- Rotor shaft of a servo motor: 30 N m peak, 4,500 rpm, 690 N across at z = −20. 5,000 a year.
- Datum: flange plane z = 0, z rearward.
- Output: 19 k6 from z = −40 to 0, smooth, M6 centre hole to DIN 332 D; hubs stop on a shoulder at z = 0.
- Rubber seal for a 24 shaft, z = 1 to 6.
- Bearing 25 x 15, z = 9.5 to 24.5, fitted from the front, held in front by a circlip DIN 471 25 x 1.2.
- Laminated core, bore 30, z = 32 to 172, pressed on from the front. A 4 x 4 x 140 key sets its angle; the key's steel outside the shaft must not unbalance the rotor.
- Shrunk rings, bore 29.97, 6 long, at both core ends.
- Bearing 17 x 12, z = 181 to 193.
- Encoder: taper 1:10, 9.25 at its mouth, z = 200, with an M5 thread behind.

Rings, core, front bearing and seal come on from the front, so the diameters rise from 19 through 24, 25 and 30 to a 34 mm collar at z = 178. The collar is the stop for rings and core.

The weakest loaded section is the 18.5 mm undercut at the output shoulder. It sees 22 MPa in bending and 24 MPa in shear, 47 MPa combined before the notch effect. C45 is ample, and it can be induction hardened under the seal's lips. That track is 24 mm, so the 25 mm bearing passes without scratching it.

The core seat is 30.04 mm for a press fit. The keyway is 2.5 deep. A groove of 3 x 120 x 3.4 in its floor removes steel to offset the key's projecting part.

The shaft is turned from both ends, then milled and hardened. Output, track, journals and core seat are ground between centres, so they run true to each other. The rear end has no centre of its own, only the encoder's taper, so for grinding the M5 thread draws a taper plug with a 60° centre hole into it.

The model, in FreeCAD:

```python
"""Shaft."""

import math
import FreeCAD as App
import Part
from FreeCAD import Vector

SHIELD_L = 20
STACK_L = 148
STACK_END = SHIELD_L + STACK_L
LEAD_IN = 0.5
STEP_L = 3
STEP_END = STACK_END + STEP_L
PACKS = 4
PACK_L = 35
CORE_BORE = 30
CORE_L = PACKS * PACK_L
CORE_END = STEP_END + 1  # the front balance ring stays behind the bearing's shoulder with all four packs at their longest
CORE_AT = CORE_END - CORE_L
KEY_W = 4
KEYWAY_DEPTH = 2.5
BALANCE_W, BALANCE_L, BALANCE_DEPTH = 3, 120, 3.4  # a groove in the keyway's floor offsets the steel of the key that stands above the shaft
RING_L = 6
SHAFT_D, SHAFT_L = 19, 40  # IEC 60072 shaft end 19 k6 x 40, with its shoulder in the flange's plane
CENTRE_TAP_D, CENTRE_TAP, CENTRE_DRILL, CENTRE_SINK = 6, 16, 21, 9.6  # DIN 332 D M6
FRONT_BEARING = (25, 52, 15)
FRONT_AT = 9.5
REAR_BEARING = (17, 40, 12)
REAR_AT = 181
JOURNAL_FIT = 0.01
SEAT_FIT = 0.04
SEAL_RAMP, SEAL_LAND = 1.4, 6.2  # lead-in for the seal's lips, and the end of their hardened track, which the bearing passes freely
COLLAR_D, COLLAR_L, SHOULDER_D, TAIL_D, SHAFT_END = 34, 2, 22, 16, 200
UNDERCUT_W, UNDERCUT_H = 2, 0.25
TAPER_D, TAPER_L, TAPER = 9.25, 12, 1 / 10  # encoder taper 1:10
TAPER_TAP, TAPER_DRILL = 24, 27
SHAFT_CLIP_GROOVE = 23.9
SHAFT_CLIP_SLOT = 1.3
SEAL_D = 24
FRONT_SHOULDER = FRONT_AT + FRONT_BEARING[2]
COLLAR_AT = CORE_END + RING_L
CENTRAL_D = 5
KEY_SEAT = App.Placement(Vector(CORE_BORE / 2 - KEYWAY_DEPTH, 0, CORE_AT + CORE_L / 2),
                         App.Rotation(Vector(1, 1, 1), 120))  # x along y, y along z, normal +x


def section(points):
    """A half section (radius, z), to be revolved about z."""
    corners = [Vector(r, 0, z) for r, z in points]
    return Part.Face(Part.makePolygon(corners + corners[:1]))


def blind_hole(d, depth, drill=None, drill_depth=None, sink=0.3):
    """A hole down from z = 0 with a sunk mouth and the drill's point; a thread is drawn at d above its core drill."""
    drill, drill_depth = drill or d, drill_depth or depth
    core = [(drill / 2, -depth), (drill / 2, -drill_depth)] if drill_depth > depth else []
    point = drill / 2 / math.tan(math.radians(70))
    profile = section([(0, 0), (d / 2 + sink, 0), (d / 2, -sink), (d / 2, -depth), *core, (0, -drill_depth - point)])
    return profile.revolve(Vector(0, 0, 0), Vector(0, 0, 1), 360)


def shaft_front():
    """Half section of the shaft from its drive end to the collar."""
    r, j, seat, groove = SHAFT_D / 2, (FRONT_BEARING[0] + JOURNAL_FIT) / 2, (CORE_BORE + SEAT_FIT) / 2, SHAFT_CLIP_GROOVE / 2
    slot_from, track = FRONT_AT - SHAFT_CLIP_SLOT, SEAL_D / 2
    return [(r - LEAD_IN, -SHAFT_L), (r, LEAD_IN - SHAFT_L), *undercut(r, 0, -1), (track - LEAD_IN, 0), (track, SEAL_RAMP), (track, SEAL_LAND),
            (j, SEAL_LAND + LEAD_IN), (j, slot_from), (groove, slot_from), (groove, FRONT_AT), (j, FRONT_AT),
            *undercut(j, FRONT_SHOULDER, -1), (seat - 0.3, FRONT_SHOULDER), (seat, FRONT_SHOULDER + 0.8),
            *undercut(seat, COLLAR_AT, -1), (COLLAR_D / 2, COLLAR_AT)]


def shaft_rear():
    """Half section of the shaft from the collar to the encoder's end."""
    j, end = (REAR_BEARING[0] + JOURNAL_FIT) / 2, REAR_AT + REAR_BEARING[2]
    return [(COLLAR_D / 2, COLLAR_AT + COLLAR_L), (SHOULDER_D / 2, COLLAR_AT + COLLAR_L), (SHOULDER_D / 2, REAR_AT), *reversed(undercut(j, REAR_AT, 1)),
            (j, end), (TAIL_D / 2, end + SEAL_RAMP), (TAIL_D / 2, SHAFT_END - LEAD_IN), (TAIL_D / 2 - LEAD_IN, SHAFT_END)]


def undercut(r, shoulder, side):
    return [(r, shoulder + side * UNDERCUT_W), (r - UNDERCUT_H, shoulder + side * UNDERCUT_W), (r - UNDERCUT_H, shoulder)]


def slot(length, width):
    """A face with round ends, centred on the origin and long in y."""
    r = width / 2
    y = length / 2 - r
    return Part.Face(Part.Wire([
        Part.LineSegment(Vector(r, -y, 0), Vector(r, y, 0)).toShape(),
        Part.Arc(Vector(r, y, 0), Vector(0, y + r, 0), Vector(-r, y, 0)).toShape(),
        Part.LineSegment(Vector(-r, y, 0), Vector(-r, -y, 0)).toShape(),
        Part.Arc(Vector(-r, -y, 0), Vector(0, -y - r, 0), Vector(r, -y, 0)).toShape(),
    ]))


def make_key():
    return slot(CORE_L, KEY_W).extrude(Vector(0, 0, KEY_W))


small = TAPER_D / 2 - TAPER_L * TAPER / 2
profile = section([(0, -SHAFT_L), *shaft_front(), *shaft_rear(), (0, SHAFT_END)])
shaft = profile.revolve(Vector(0, 0, 0), Vector(0, 0, 1), 360)

# tapped centre hole
centre = blind_hole(CENTRE_TAP_D, CENTRE_TAP, 5, CENTRE_DRILL)
centre.Placement = App.Placement(Vector(0, 0, -SHAFT_L), App.Rotation(Vector(1, 0, 0), 180))
shaft = shaft.cut(centre)
sink = CENTRE_SINK / 2
shaft = shaft.cut(Part.makeCone(sink, 0, sink / math.tan(math.radians(30)), Vector(0, 0, -SHAFT_L)))

# seat and thread for the encoder
shaft = shaft.cut(blind_hole(CENTRAL_D, TAPER_TAP, 4.2, TAPER_DRILL).translated(Vector(0, 0, SHAFT_END)))
shaft = shaft.cut(Part.makeCone(small, TAPER_D / 2, TAPER_L, Vector(0, 0, SHAFT_END - TAPER_L)))

# keyway
keyway = make_key()
keyway.Placement = KEY_SEAT
shaft = shaft.cut(keyway)

# balance groove under the key
balance = slot(BALANCE_L, BALANCE_W).extrude(Vector(0, 0, -BALANCE_DEPTH))
balance.Placement = KEY_SEAT
shaft = shaft.cut(balance)

result = shaft
Part.show(result)
```
